On a small tractor, the driver's seat and lap belt need a base on top of the rear frame. The frame offers two upright steel plates, 12.7 mm thick with inner faces 280 mm apart. Their level top edges run from 105 mm behind to 310 mm ahead of the rear axle. The seat's foot is 5 mm thick and takes M8 screws at 60 mm behind and 260 mm ahead of the axle, 180 mm each side of the middle. The belt's two brackets take M12 bolts 55 mm behind the axle, 228 mm each side. The driver weighs 1,000 N, and the belt may pull 4.5 kN, shared by both bolts. It stands in rain and mud; 100 are needed a year.

The belt sets the thickness. Each bolt pulls 2.25 kN at 75 mm outside the frame plate, which is 169 N m. Counting only the 130 mm width of the ears, 9.53 mm thick, that gives 86 MPa, well inside S235; on the same cautious count 6.35 mm would give 194 MPa, close to yield.

The same thickness holds 9.5 mm of M8 thread, more than the screw's diameter, so the seat screws into tapped holes and needs no nuts underneath. The belt bolts pass through 13.5 mm holes.

The plate is laser-cut in one piece: 390 × 400 mm under the seat, widened to 516 mm only at the rear, where the belt needs it. Corners are rounded 15 mm. It is welded along both frame plates and powder-coated with them.

The part in OpenSCAD (millimetres):

```openscad
// Seat plate. The origin lies on the ground under the middle of the rear axle; x runs forward, z up.

$fn = 96;

function grid(us, vs) = [for (u = us, v = vs) [u, v]];

CLEAR_12 = 13.5;  // ISO 273 medium
SEAT_PLATE_Z = 815;
SEAT_PLATE_T = 9.53;
LAP_ANCHORS = [[-55, -228], [-55, 228]];
SEAT_SCREWS = grid([-60, 260], [-180, 180]);

module oblong(centre, width, height, radius) {
    translate(centre)
        offset(r = radius)
            square([width - 2 * radius, height - 2 * radius], center = true);
}

module holes(points, diameter) {
    for (p = points)
        translate(p)
            circle(d = diameter);
}

translate([0, 0, SEAT_PLATE_Z])
    linear_extrude(height = SEAT_PLATE_T)
        difference() {
            union() {
                oblong([105, 0], 390, 400, 15);
                oblong([-25, 0], 130, 516, 15);
            }
            holes(SEAT_SCREWS, 8);
            holes(LAP_ANCHORS, CLEAR_12);
        }
```
